Each drive wheel of a robotic mower is a polypropylene moulding on a steel gearmotor shaft. A part is needed between them to carry the torque.

- Shaft: 12 mm diameter. A flat leaves 11 mm across it over the last 18 mm, and the flat ends in a shoulder. The tip is tapped M6.
- An M6 screw in the tip pulls the wheel's flat web inward against this part. The clamping force must not end on the shaft tip.
- The wheel's socket will be moulded to whatever outside shape is chosen, and grips it over 17 mm. There is room for 28 mm across and 19 mm along the shaft.
- Torque: 3 N m continuous, 6 N m peak, reversing often.
- Wet grass and fertiliser.
- Quantity: 40,000 a year, two per mower.

Polypropylene can't sit on the shaft's flat itself. At 6 N m, half the flat's width would carry about 45 MPa on average, above what the plastic stands. So this part spreads the torque.

Its outside is a hexagon, 22 mm across flats. Over 17 mm of grip the same 6 N m puts roughly 3 MPa on the socket. The edges are rounded to 1 mm, so they don't notch the plastic.

The bore is a D, 12.05 mm with 11.05 mm across the flat, which leaves 0.05 mm to slide on. The part is 18.5 mm long. It rests on the shoulder where the flat ends and stands 0.5 mm beyond the tip, so the screw clamps web and adapter to that shoulder, whose 4 mm² allow only light tightening.

The section is the same from end to end. At 40,000 a year that suits pressing and sintering: the D needs no broaching. Steam blackening slows rust.

The model, in build123d:

```python
"""Wheel adapter."""

import math
from build123d import *

SHAFT_D = 12
SHAFT_FLAT = 11
FLAT_L = 18
ADAPTER_AF = 22


def lean(height, draft):
    return abs(height) * math.tan(math.radians(draft))


def block(x0, x1, y0, y1, z0, z1):
    return Solid.make_box(x1 - x0, y1 - y0, z1 - z0, Plane((x0, y0, z0)))


def peg(at, d, z0, z1, draft=0):
    """A round boss, pin or hole, d across at z0; it narrows toward z1 by the draft."""
    plane = Plane((at[0], at[1], z0), x_dir=(1, 0, 0), z_dir=(0, 0, z1 - z0))
    if not draft:
        return Solid.make_cylinder(d / 2, abs(z1 - z0), plane)
    return Solid.make_cone(d / 2, d / 2 - lean(z1 - z0, draft), abs(z1 - z0), plane)


def d_shape(d, flat, z0, z1):
    """A round with one flat toward +x; flat is measured across it."""
    return peg((0, 0), d, z0, z1) & block(-d, flat - d / 2, -d, d, min(z0, z1) - 1, max(z0, z1) + 1)


with BuildPart() as adapter:
    with BuildSketch():
        RegularPolygon(ADAPTER_AF / 2, 6, major_radius=False)
    extrude(amount=FLAT_L + 0.5)
    fillet(adapter.edges().filter_by(Axis.Z), 1)
    add(d_shape(SHAFT_D + 0.05, SHAFT_FLAT + 0.05, 0, FLAT_L + 0.5), mode=Mode.SUBTRACT)

result = adapter.part
```
